An outdoor robot's body is a folded tub of 3 mm aluminium 5052, open at both ends. This part closes the front and completes the seat on which the lid seals. Heights are from the tub's underside, depths from its front end.

- Tub end: 432 mm wide, 122.5 high, outside bend radius 6.8. Two flanges at the top point inwards and leave 364 open between them.
- Lid gasket: lies level with the flanges' top, 25 wide, starting at the tub's end.
- Lid screw: one M6 rivet nut, for a 9 mm hole, on the centre line, 13 behind the tub's end.
- Lid skirt: its inner face hangs 4 in front of the tub's end.
- The joint to the tub must keep out spray (IP54) for good.
- Needed: 120 a year.

The wall has to seal to the tub permanently, so I weld it, and that calls for the tub's own alloy: 5052-H32, 3 mm. It stands 3 mm in front of the tub's end, which leaves 1 mm to the lid's skirt.

It is laser-cut with one flange folded back at the top. The flange is 363.7 mm wide and slides into the 364 opening, so the wall centres itself for welding. Measured from the wall's outer face, the flange is 33 deep. The gasket ends 28 behind that face, so 5 mm of seat remain beyond it. The 9 mm hole lies 16 behind the same face.

Beside the flange the wall stops 1 mm below the seat, which leaves a groove for the corner weld, so the bead can be dressed flush under the gasket. Slots 1.5 mm wide relieve the ends of the bend. They reach 5 mm below the tub's flanges and would let spray into the body there, so the weld must fill them too, dressed flush with the wall's face to clear the lid's skirt.

CAD program (CadQuery, mm):

```python
"""Front wall. Its flange slides in between the tub's flanges, which centre it, and closes the deck's seat.

y runs up from the tub's underside, and z runs inward from the wall's outer face, which is 3.04 in front of the tub's end.
"""

import cadquery as cq

SHEET, BEND = 3.04, 3.8
ROUND = SHEET + BEND
DECK_Z = 262
DECK_SCREW_X = (-350, -175, 0, 175, 350)
UNDER_DECK = DECK_Z - SHEET
BODY_L, BODY_W, CLEARANCE = 732, 432, 135
LIP, END_FLANGE, WELD_GAP, BEND_RELIEF = 34, 33, 0.3, 1.5
RIVET_D = 9
RIVET_HEAD = 1.5
TUB_H = UNDER_DECK - RIVET_HEAD - CLEARANCE
MOUTH_W = BODY_W - 2 * LIP - WELD_GAP

END_WALL_H = TUB_H - 1  # leaves a groove for the corner weld
END_BEND_AT, END_RIVET_AT = TUB_H - ROUND, BODY_L / 2 - DECK_SCREW_X[-1]
RELIEF_AT = END_BEND_AT - BEND_RELIEF

wall = (
    cq.Workplane("XY")
    .box(BODY_W, END_WALL_H, SHEET, centered=(True, False, False))
    .edges("|Z and <Y").fillet(2)
    .edges("|Z and >Y").fillet(ROUND)
)

# room for the flange's bend, with a relief at each end
mouth = (
    cq.Workplane("XY", origin=(0, RELIEF_AT, 0))
    .box(MOUTH_W + 2 * BEND_RELIEF, TUB_H - RELIEF_AT, SHEET, centered=(True, False, False))
)

flange = (
    cq.Workplane("YZ")
    .moveTo(RELIEF_AT, 0)
    .lineTo(END_BEND_AT, 0)
    .tangentArcPoint((TUB_H, ROUND), relative=False)
    .lineTo(TUB_H, END_FLANGE)
    .lineTo(TUB_H - SHEET, END_FLANGE)
    .lineTo(TUB_H - SHEET, ROUND)
    .tangentArcPoint((END_BEND_AT, SHEET), relative=False)
    .lineTo(RELIEF_AT, SHEET)
    .close()
    .extrude(MOUTH_W / 2, both=True)
)

rivet_hole = (
    cq.Workplane("XZ", origin=(0, TUB_H, 0))
    .center(0, END_RIVET_AT)
    .circle(RIVET_D / 2)
    .extrude(SHEET)
)

result = wall.cut(mouth).union(flange).cut(rivet_hole)
```
